Two cables from a control cabinet plug into the end of a robot's base. This part carries their receptacles and closes the opening in the cast wall, which is 110 mm wide and 42 high. Measured from the opening's centre:

- Two circular receptacles, MIL-DTL-26482 shell 24, for box mounting from outside. Shell behind the flange 38.1 mm, flange 42.9 mm square, four M3 screws on a 34.9 mm square. The plugs' coupling rings are 42 mm across and are turned by hand.
- One spare cable entry of 12 mm, closed by a stock plug with a 15.5 mm head, 20 mm above centre, where the opening is extended upward.
- M4 threads in the wall at ±55.5 mm across and ±27 mm up.
- The wall's flat face is at least 135 mm wide.

It stands indoors, and people will pull on the cables. We need 120 a year.

Everything here lies in one plane, so it is a flat laser-cut sheet of 5052, tapped and tumbled. The sheet is 3.04 mm thick, which gives the M3 screws six turns of thread. No nuts are needed behind the plate, where the fitter can hardly reach.

The plate is 124 × 66 mm and laps over the opening on all sides. The receptacles stand at ±32.5 mm, each in a 38.5 mm hole. That leaves 23 mm between the coupling rings for fingers. They sit at mid-height, so the upper and lower edges of their flanges are at 21.5 mm, and the M4 heads at 27 mm stay clear of them.

The 12 mm entry sits between the two flanges, which are 22 mm apart, and its plug's 15.5 mm head fits there. Four 4.5 mm holes take the wall's screws.

The model, in CadQuery:

```python
"""Connector plate."""

import cadquery as cq

SHEET = 3.04
M4_CLEAR = 4.5


def both_sides(*points):
    return [(x, side * y) for x, y in points for side in (1, -1)]


PANEL_W = 124
PANEL_H = 66
PANEL_SCREWS = both_sides((-27, 55.5), (27, 55.5))  # up, across, from the plate's middle
RECEPTACLE_Y = 32.5
RECEPTACLE_HOLES = 34.9
RECEPTACLE_BORE = 38.5
BLANK_PLUG_UP, BLANK_PLUG_HOLE = 20, 12


def receptacle_screws():
    half = RECEPTACLE_HOLES / 2
    return [(side * RECEPTACLE_Y + x, y) for side in (-1, 1) for x, y in both_sides((-half, half), (half, half))]


plate = (
    cq.Workplane("XY")
    .box(PANEL_W, PANEL_H, SHEET, centered=(True, True, False))
    .edges("|Z")
    .fillet(4)
    .faces(">Z")
    .workplane(origin=(0, 0, SHEET))
    .pushPoints([(side * RECEPTACLE_Y, 0) for side in (-1, 1)])
    .hole(RECEPTACLE_BORE)
    .pushPoints(receptacle_screws())
    .hole(3)
    .pushPoints([(0, BLANK_PLUG_UP)])
    .hole(BLANK_PLUG_HOLE)
    .pushPoints([(across, up) for up, across in PANEL_SCREWS])
    .hole(M4_CLEAR)
)

result = plate
```
